This is the iron of a cage rotor that turns at 2800 rpm. It runs inside a stator with a 58 mm bore, 60 mm long, with 24 evenly spaced slots. The air gap is 0.3 mm, and the motor should start smoothly from any position.

It sits on a shaft whose seat is knurled and 20.1 mm across over the knurl, and passes 4.5 Nm to it. The cage is die-cast through the core under pressure. It has 18 bars of at least 37 mm² each, and end rings that cover radii 11 to 28.2. No metal may escape to the outside.

After casting, the outside has to be true to the shaft's bearings within a few hundredths. We build 50,000 a year.

I stack 120 laminations of 0.5 mm M400-50A, stamped and interlocked in the die. Their bore is 20 mm, so the shaft's seat goes in 0.1 mm tight and needs no key.

Each slot tapers from 4.8 mm wide near the outside to 2 mm near the shaft, with round ends. That gives 38 mm² for the bar and keeps the teeth between bars parallel, 4.1 mm wide, so that no part of a tooth chokes the flux.

The slots are closed. A bridge of 0.8 mm over each one keeps the molten metal in. It is that thin after grinding; the sheets are stamped 0.25 mm larger in radius, and the core is ground to 57.4 mm on its own shaft.

Over its length the stack twists by 15°, one stator slot. No bar then lines up with a single slot along its whole length, which prevents cogging.

CAD program (FreeCAD, mm):

```python
"""Rotor core."""

import FreeCAD as App
import Part
from FreeCAD import Vector

CORE_L = 60
BORE_D = 58
AIR_GAP = 0.3
SLOTS = 24
BARS, SKEW, BAR_OUT, BAR_IN = 18, 360 / SLOTS, (25.5, 2.4), (17.5, 1)  # centre and radius of a bar's two ends
SEAT_D = 20
ROTOR_D = BORE_D - 2 * AIR_GAP


def bars():
    """The skewed bars of the cage."""
    (x1, r1), (x0, r0) = BAR_OUT, BAR_IN
    section = Part.Wire([
        Part.Arc(Vector(x1, -r1, 0), Vector(x1 + r1, 0, 0), Vector(x1, r1, 0)).toShape(),
        Part.makeLine(Vector(x1, r1, 0), Vector(x0, r0, 0)),
        Part.Arc(Vector(x0, r0, 0), Vector(x0 - r0, 0, 0), Vector(x0, -r0, 0)).toShape(),
        Part.makeLine(Vector(x0, -r0, 0), Vector(x1, -r1, 0)),
    ])
    spine = Part.Wire([Part.makeLine(Vector(0, 0, 0), Vector(0, 0, CORE_L))])
    helix = Part.makeHelix(CORE_L * 360 / SKEW, CORE_L, 1)
    sweep = Part.BRepOffsetAPI.MakePipeShell(spine)
    sweep.setAuxiliarySpine(helix, True, 0)
    sweep.add(section)
    sweep.build()
    sweep.makeSolid()
    bar = sweep.shape()
    return [bar.rotated(Vector(0, 0, 0), Vector(0, 0, 1), k * 360 / BARS) for k in range(BARS)]


stock = 0

core = Part.makeCylinder(ROTOR_D / 2 + stock, CORE_L)
core = core.cut(Part.makeCylinder(SEAT_D / 2, CORE_L))
core = core.cut(bars())

result = core
Part.show(result)
```
